- Keeps a fuse from sliding out of its holder until a button is pressed with a finger.
- Datum: the rocking axis, which lies along X; Y up, Z to the front (mm).
- Bearings: slots 3.4 wide in the holder's side walls, open to the front. Cover ribs at X ±25.2 to 27.3 close them at Z 1.7.
- The fuse's upper lug comes in from behind, below the axis, between Y −8 and −0.5. It slides down and comes to rest with its top between Y −16 and −13.5. Its head's top is at Z −4.3, or at −2.8 when it rides on the tunnel's roof.
- Button opening: 14.6 diameter at Y 11. The cover's face is at Z 6.2 up to Y 7 and slopes forward above that, to Z 7.0 at Y 11.
- A coil spring, 6 diameter, stands at Y 11 from Z −14.3 and pushes forward with 19.5 of length.
- A window's back lies at Z 3.7 over the lug side, and its face at Z 6.2. A notch 10.6 wide in its upper edge takes the button.
- Stops allow 17° of rocking.
- 60,000 a year.

A rocker turns the button's push inward into a lift at the lug. It is one PA6-GF30 V0 moulding; the steel coil does the springing, so no plastic arm has to stay bent beside a hot fuse.

The 3 mm axle is moulded on and 54.6 mm long. Its ends reach under the cover's ribs, which hold it in the open bearings.

The pawl's catching face is at Y −12, 1.5 mm above the longest link's lug, and reaches down to Z −5.8. At 17° its lowest edge rises to 11 sin 17° − 5.8 cos 17° = −2.3, so it clears even a lug on the tunnel's roof. Its back slopes, and an incoming lug lifts it unaided.

The 10 mm button stands 1 mm proud of the window's face and is hollow for the spring. The nose is bevelled so that it stays behind the window when the button is pressed.

CAD program (build123d, mm):

```python
"""Fuse latch.

The origin is the fuse's middle, at the mounting plate; the brief's datum, the rocking axis, lies at Y 50, Z 122.8.
"""

from build123d import *

THIN = 2
PLAY = 0.2
DRAFT = 0.5
CUT = Mode.SUBTRACT
BLADE_Z = (48.5, 80.5)
LUG_W = 20
LUG_HEAD = (BLADE_Z[0] + 60, BLADE_Z[0] + 70)
FRONT = 129
FRAME_Z = 126.5
GUIDE_X = (25.2, 27.3)
HOLDER_Z = (LUG_HEAD[0] - THIN, 124.5)
HEAD_X = LUG_W / 2 + 1
HEAD_TOP = LUG_HEAD[1] + 1.5
BUTTON_Y = 61
BUTTON_D = 10
BUTTON_TOP = 130
AXLE_Y, AXLE_Z, AXLE_D, ROCKER_T, ROCK = 50, 122.8, 3, 2.4, 17
NOSE_Y, PAWL_Y, PAWL_Z, PAWL_L = 34.6, 38, LUG_HEAD[1] - 1.5, 9  # the pawl swings clear of the longest link's lug, and above the tunnel's roof
COIL_D = 6
COIL_Z = (HOLDER_Z[0] + THIN, BUTTON_TOP - THIN)


def about(middle, size):
    return middle - size / 2, middle + size / 2


def both(half):
    """A whole outline from its right half."""
    return half + [(-x, y) for x, y in reversed(half)]


def outline(points):
    with BuildSketch() as sketch:
        Polygon(*points, align=None)
    return sketch.sketch


def oblong(us, vs):
    with BuildSketch() as sketch:
        with Locations((sum(us) / 2, sum(vs) / 2)):
            Rectangle(abs(us[1] - us[0]), abs(vs[1] - vs[0]))
    return sketch.sketch


def disc(d, at=(0, 0)):
    with BuildSketch() as sketch:
        with Locations(at):
            Circle(d / 2)
    return sketch.sketch


def prism(sketch, span, axis="Z"):
    """A sketch extruded along an axis; it is drawn in the other two, in the order X, Y, Z."""
    plane = {"X": Plane.YZ.offset(span[0]), "Y": Plane.XZ.offset(-span[0]), "Z": Plane.XY.offset(span[0])}[axis]
    with BuildPart() as part:
        extrude(plane * sketch, span[1] - span[0], dir=getattr(Axis, axis).direction)
    return part.part


def drafted(sketch, span, axis="Z", angle=DRAFT):
    """The same, narrowing toward the end of the span."""
    way = getattr(Axis, axis)
    with BuildPart() as part:
        add(prism(sketch, span, axis))
        draft(faces().filter_by(way, reverse=True), Plane(way.direction * span[0], z_dir=way.direction * (span[1] - span[0])), angle)
    return part.part


def box(xs, ys, zs):
    return prism(oblong(xs, ys), zs)


def block(xs, ys, zs):
    return drafted(oblong(xs, ys), zs)


def nose_relief():
    """The rocker's nose is bevelled, so that it stays behind the window when the button is pressed"""
    return Pos(0, AXLE_Y, AXLE_Z) * Rot(X=ROCK) * box((-HEAD_X, HEAD_X), (-AXLE_Y, 0), (FRAME_Z - PLAY - AXLE_Z, FRONT - AXLE_Z))


zs = about(AXLE_Z, ROCKER_T)
with BuildPart() as latch:
    add(prism(outline(both([(2.5, NOSE_Y + 4.5), (9.5, AXLE_Y - 4.5), (11.8, AXLE_Y - 1.8), (11.8, AXLE_Y + 2.5), (3.5, AXLE_Y + 2.5), (3.5, BUTTON_Y)])), zs))
    add(prism(disc(AXLE_D, (AXLE_Y, AXLE_Z)), (-GUIDE_X[1], GUIDE_X[1]), "X"))
    pawl = outline([(NOSE_Y, AXLE_Z), (NOSE_Y, HEAD_TOP), (PAWL_Y, HEAD_TOP), (PAWL_Y + 0.1, PAWL_Z), (PAWL_Y + 1, PAWL_Z), (PAWL_Y + PAWL_L, zs[0]), (PAWL_Y + PAWL_L, AXLE_Z)])
    add(prism(pawl, (-2, 2), "X") & block((-1.4, 1.4), (0, AXLE_Y), (AXLE_Z, PAWL_Z)))  # its back is the lug's lead-in
    add(nose_relief(), mode=CUT)
    add(drafted(disc(BUTTON_D, (0, BUTTON_Y)), (zs[0], BUTTON_TOP)))
    fillet(edges().sort_by(Axis.Z)[-1], 1.5)
    add(drafted(disc(COIL_D + 1.2, (0, BUTTON_Y)), (zs[0], COIL_Z[1]), angle=3), mode=CUT)

result = latch.part
```
